Lower case half of a mains-powered bench and rack controller. Datum: centre of the underside; y rearward, z up, mm.

- Cover: outline 289.3 x 220, seam at z 76. Its side rebates, 3.3 high, run from x ±142.3 (rib ends) to ±143.6 (wall), y −96.3 to 90.3. Its M3 threads start at z 76, at (±123,−70) and (±123,50).
- Steel chassis: 282.5 wide, floor at z 2.5, with 19 mm holes round those four points; beside the rear panel's notch the floor ends at y 95.7. Its M3 nuts sit over 16 mm flats at z 6.5, hollow below and widening to 24 mm at z 2.5, at (±120,−45) and (±85,60).
- Chassis lid: 14 mm holes at the four cover points, z 74.8 to 76.
- Rack pillars, 9.2 across corners, pass the sides at y −78 and −28, z 44; a socket 12 mm across its outside drives them.
- Rear panel, inner face y 98.5, has an open notch at x 120, 13 wide, up to z 9.5: shut it.
- Nothing below z 0 but feet.
- 150 N from above; 10 to 40 °C; 3,000 a year.

The base must locate a steel chassis without fighting it, and take cover screws from below. I mould it in flame-retardant ABS, with a 2.5 mm floor and sides of 2.2 mm just below the seam's groove.

Four tapered posts rise to the seam through the chassis. Their bores narrow from 13.5 to 8.4 mm, which leaves a wall of about 1.7 mm and guides a washer to the screw hole.

Four hollow bosses carry the chassis. They are 4 mm deep from below, so a pan head and washer stay inside the underside. Steel and ABS differ by about 0.26 mm at 128 mm from the centre over 30 K; the 4.5 mm holes leave an M3 screw 0.75 mm each way.

Tongues 1 mm wide and 3 mm high enter the cover's rebates. A rib 7.5 mm high stands behind the panel's notch and passes its top by 0.5 mm. The 13 mm side holes pass the socket. The outer sides are square, so slides form them.

The model, in CadQuery:

```python
"""Base."""

import math

import cadquery as cq

CASE_W, CASE_D, CASE_H, COVER_H = 289.3, 220, 88, 12
WALL, SIDE_WALL, EDGE_R, INSIDE_R, ROOT_R, RIM_R = 2.5, 2.2, 1, 0.8, 0.7, 0.5
FINE_DRAFT = 0.5
SEAM_GROOVE = 0.8
RECESS = 10
TONGUE_W, TONGUE_L, TONGUE_H, TONGUE_Y = 1, 186, 3, -3  # lap of the seam, off centre so that the cover fits one way only
POSTS = [(x, y) for x in (-123, 123) for y in (-70, 50)]  # the cover's screws go up inside them
POST_BORE = 13.5
POST_WALL = 1.6
POST_DRAFT = 2
RIB_W = 1.3
BRACKET_YS = (-78, -28)
PLUG_HOLE = 13
BASE_H = CASE_H - COVER_H
ROOM_X, PANEL_Y = CASE_W / 2 - SIDE_WALL, CASE_D / 2 - RECESS
M3_CLEAR = 3.4
FLOOR_HOLE = 4.5
REAR_T = 1.5
REAR_Y = PANEL_Y - REAR_T
NOTCH_X, NOTCH_D = 120, 13
SHEET = 1.2
BEND_R = 1
SETBACK = BEND_R + 1.5 * SHEET  # the chassis floor ends this far short of the rear panel, and the rib stands between
PAD_D, PAD_H, PAD_PLAY = 16, 4, 1  # the chassis's raised flats over the bosses: width, height, play round the bosses
TRAY_SCREWS = [(side * x, y) for side in (-1, 1) for x, y in ((120, -45), (85, 60))]


def base_room():
    """The room between the base's sides."""
    floor_x = ROOM_X - (BASE_H - WALL) * math.tan(math.radians(FINE_DRAFT))
    return (
        cq.Workplane("XZ", origin=(0, CASE_D, 0))
        .polyline([(-floor_x, WALL), (floor_x, WALL), (ROOM_X, BASE_H), (-ROOM_X, BASE_H)])
        .close()
        .extrude(2 * CASE_D)
        .edges("|Y and <Z")
        .fillet(INSIDE_R)
    )


def is_rim(edge):
    """Whether an edge borders the room at the front or back end."""
    c = edge.Center()
    return abs(c.y) > CASE_D / 2 - 0.1 and abs(c.x) < ROOM_X + 0.1 and WALL - 0.1 < c.z < BASE_H - 1


room, seat = base_room(), PAD_D / 2 - PAD_PLAY
floor = cq.Workplane("XY", origin=(0, 0, WALL))

base = (
    cq.Workplane("XY")
    .box(CASE_W, CASE_D, BASE_H, centered=(True, True, False))
    .edges("|Z or <Z")
    .fillet(EDGE_R)
    .cut(room)
    .edges()
    .filter(is_rim)
    .fillet(RIM_R)
)

grooves = (
    cq.Workplane("XY", origin=(0, 0, BASE_H))
    .pushPoints([(-CASE_W / 2, 0), (CASE_W / 2, 0)])
    .box(2 * SEAM_GROOVE, CASE_D, 2 * SEAM_GROOVE)
)
tongues = (
    cq.Workplane("XY", origin=(0, TONGUE_Y, BASE_H))
    .pushPoints([(side * (ROOM_X + TONGUE_W / 2), 0) for side in (-1, 1)])
    .rect(TONGUE_W, TONGUE_L)
    .extrude(TONGUE_H, taper=FINE_DRAFT)
)
base = base.cut(grooves).union(tongues)

posts = floor.pushPoints(POSTS).circle(POST_BORE / 2 + POST_WALL).extrude(BASE_H - WALL, taper=POST_DRAFT)
bores = (
    cq.Workplane("XY")
    .pushPoints(POSTS)
    .circle(POST_BORE / 2)
    .extrude(BASE_H - WALL, taper=POST_DRAFT)
    .faces(">Z")
    .edges()
    .fillet(ROOT_R)
)
post_holes = cq.Workplane("XY").pushPoints(POSTS).circle(M3_CLEAR / 2).extrude(BASE_H + 1)
base = (
    base.union(posts)
    .edges("%CIRCLE")
    .edges(cq.selectors.RadiusNthSelector(-1))
    .fillet(ROOT_R)
    .cut(bores)
    .cut(post_holes)
)

# hollow bosses sink the heads, and wide holes let the plastic move on the steel
bosses = floor.pushPoints(TRAY_SCREWS).circle(seat + PAD_H).extrude(PAD_H, taper=45)
hollows = cq.Workplane("XY").pushPoints(TRAY_SCREWS).circle(seat - 1 + PAD_H).extrude(PAD_H, taper=45)
floor_holes = cq.Workplane("XY").pushPoints(TRAY_SCREWS).circle(FLOOR_HOLE / 2).extrude(BASE_H)
base = base.union(bosses).cut(hollows).cut(floor_holes)

# a rib shuts the rear panel's lower notch
rib = (
    floor.center(NOTCH_X, REAR_Y - SETBACK / 2)
    .rect(NOTCH_D + 6, RIB_W)
    .extrude(NOTCH_D / 2 + 1, taper=FINE_DRAFT)
)
base = base.union(rib)

# the rack bracket points on both sides
plugs = (
    cq.Workplane("YZ", origin=(CASE_W / 2 - 2 * WALL, 0, 0))
    .pushPoints([(y, CASE_H / 2) for y in BRACKET_YS])
    .circle(PLUG_HOLE / 2)
    .extrude(2 * WALL)
)
base = base.cut(plugs).cut(plugs.mirror("YZ"))

result = base
```
